- Rear half of a small tilting camera head on a toy quadcopter.
- Datum: middle of the tilt axis. x along the axis, y up, z forward with the camera level.
- Front half: 19.4 x 13.6 mm outside, corners 2 mm, walls 1.2; its open rim lies at z=0, with a half-round notch of 4.1 mm diameter in each side wall, on the tilt axis. The halves are closed for good.
- Bearings: a cheek each side at |x|=10 to 12.2, bore 4.3 mm, widened to 5.5 as far as |x|=11.2 for a silicone O-ring 4x1. Each splits at axis height, so the head is laid in.
- Travel: level to 90° down. The cheeks' upper halves have flat tops 4.3 mm above the axis; the lower halves reach 5.8 mm ahead of it, tops at axis height.
- Sensor: 8 x 8 mm, rear face at z=2.8. Its ribbon leaves at y=-2.1 and has a 12.5 mm wide end.
- Turned by finger, against about 15 mN·m of friction.
- Mould without slides. 300,000 a year.

The tilt axis lies in the plane where the two halves meet, and that settles the mould: ABS, parted at the rim, so the steel closes round both 4 mm trunnions without a slide. Each ends in an 8 mm disc that fingers can turn. The silicone ring stretches over it.

The shell is 4.4 mm deep with 1.2 mm walls. One rib on each side, 4.3 mm above the axis, gives both stops: with the camera level it rests on the cheek's flat top, and turned straight down it lands on the longer lower half.

Inside, a post ends 0.15 mm behind the sensor and keeps it from backing out. A slot of 13 x 1 mm lets the ribbon's wide end be threaded through. Four lips rise 1.5 mm past the rim and fit inside the front's upper and lower walls with about 0.09 mm play at each, so the halves find each other in height before they are glued. Along the tilt axis these lips would locate nothing: they end 2 mm short of the side walls, and the head has only 0.3 mm to each cheek. So four more, 1.4 mm wide, stand at the side walls, above and below the trunnions, with the same height and play. A step between the halves then takes about 0.1 mm of that 0.3 at most, and the gluing nest only has to press them together.

CAD program (build123d, mm):

```python
"""Camera back."""

import math
from build123d import *

RIB = 1.2
DRAFT = 1.0
FINE_DRAFT = 0.6
HEAD_HALF = 9.7
HEAD_HIGH = 6.8
HEAD_BACK = 4.4
HEAD_WALL = 1.2
TRUNNION_D = 4
CHEEK_R = 4.3
CHEEK_OUT = 12.2
KNOB_X = 15.2
SENSOR_Y = -5.3
RIBBON_END_WIDE = 12.5


def pair(*shapes):
    """The shapes and their mirror images on the craft's right side."""
    return [*shapes, *(s.mirror(Plane.YZ) for s in shapes)]


def oblong(x0, x1, y0, y1, radius=0):
    return [(x0, y0, radius), (x1, y0, radius), (x1, y1, radius), (x0, y1, radius)]


def outline(corners, z, grow=0):
    """Lines and arcs at height z round anticlockwise corners (x, y[, radius]), moved outward by grow."""
    spots, turns = [Vector(c[0], c[1], z) for c in corners], []
    for k, corner in enumerate(corners):
        a, b = (spots[k] - spots[k - 1]).normalized(), (spots[(k + 1) % len(spots)] - spots[k]).normalized()
        turn = math.atan2(a.cross(b).Z, a.dot(b))
        tip = spots[k] + Vector(a.Y + b.Y, -a.X - b.X) * (grow / (1 + a.dot(b)))
        radius = max(corner[2] + (grow if turn > 0 else -grow), 0.2) if len(corner) > 2 and corner[2] else 0
        leg = radius * abs(math.tan(turn / 2))
        turns.append((tip - a * leg, a, tip + b * leg))
    edges = []
    for (start, way, end), (following, _, _) in zip(turns, turns[1:] + turns[:1]):
        if (end - start).length > 1e-5:
            edges.append(Edge.make_tangent_arc(start, way, end))
        if (following - end).length > 1e-5:
            edges.append(Edge.make_line(end, following))
    return edges


def slab(corners, z0, z1, grow=0, draft=DRAFT):
    """An outline drawn from z0 to z1, narrowing toward z1 by its draft."""
    face, rise = Face(Wire(outline(corners, 0, grow))), Vector(0, 0, abs(z1 - z0))
    solid = Solid.extrude_taper(face, rise, draft) if draft else Solid.extrude(face, rise)
    return Pos(0, 0, z0) * (solid if z1 > z0 else solid.mirror(Plane.XY))


def block(x0, x1, y0, y1, z0, z1):
    return Solid.make_box(x1 - x0, y1 - y0, z1 - z0, Plane((x0, y0, z0)))


def head_plan():
    return oblong(-HEAD_HALF, HEAD_HALF, -HEAD_HIGH, HEAD_HIGH, 2)


with BuildPart() as back:
    add(slab(head_plan(), 0, -HEAD_BACK))
    fillet(back.edges().group_by(Axis.Z)[0], 1.4)
    # Trunnions with their knobs
    with BuildSketch():
        Polygon((HEAD_HALF - HEAD_WALL, 0), (HEAD_HALF - HEAD_WALL + 0.1, TRUNNION_D / 2), (KNOB_X - 0.1, TRUNNION_D / 2), (KNOB_X, 4), (KNOB_X + 0.9, 4),
                (KNOB_X + 1.4, 3.2), (KNOB_X + 1.5, 0), align=None)
    add(revolve(axis=Axis.X, mode=Mode.PRIVATE).solids()[0])
    add(back.part.solids()[0].mirror(Plane.YZ))
    # Stop ribs that meet the cheeks, level and straight down
    add(pair(slab(oblong(HEAD_HALF - 0.5, CHEEK_OUT - 0.6, CHEEK_R, CHEEK_R + 1.1), 0, -2.8, draft=0)))
    room = slab(head_plan(), 0, HEAD_WALL - HEAD_BACK, -HEAD_WALL)
    add([room.fillet(0.6, room.edges().group_by(Axis.Z)[0]), block(-RIBBON_END_WIDE / 2 - 0.25, RIBBON_END_WIDE / 2 + 0.25, -2.6, -1.6, -HEAD_BACK, 0)], mode=Mode.SUBTRACT)
    # Post behind the sensor, and the lips that locate the front in height
    add(slab(oblong(-2.5, 2.5, 0, RIB), 0.5 - HEAD_BACK, -SENSOR_Y - 2.65, 0.08, FINE_DRAFT))
    for x in (-6.5, 3):
        for s in (1, -1):
            y = sorted((s * (HEAD_HIGH - HEAD_WALL - 0.05), s * (HEAD_HIGH - HEAD_WALL - RIB - 0.15)))
            add([slab(oblong(x, x + 3.5, *y), 0.5 - HEAD_BACK, 1.5, draft=FINE_DRAFT), block(x + 0.1, x + 3.4, *sorted((s * (HEAD_HIGH - 0.5), s * (HEAD_HIGH - HEAD_WALL - 0.4))), -2.6, 0)])
    # Lips at the side walls, clear of the trunnions, that locate it along the tilt axis
    inner = HEAD_HALF - HEAD_WALL
    for y in (-4, 2.6):
        add(pair(slab(oblong(inner - RIB - 0.15, inner - 0.05, y, y + 1.4), 0.5 - HEAD_BACK, 1.5, draft=FINE_DRAFT),
                 block(inner - 0.4, HEAD_HALF - 0.5, y + 0.1, y + 1.3, -3, 0)))

result = back.part
```
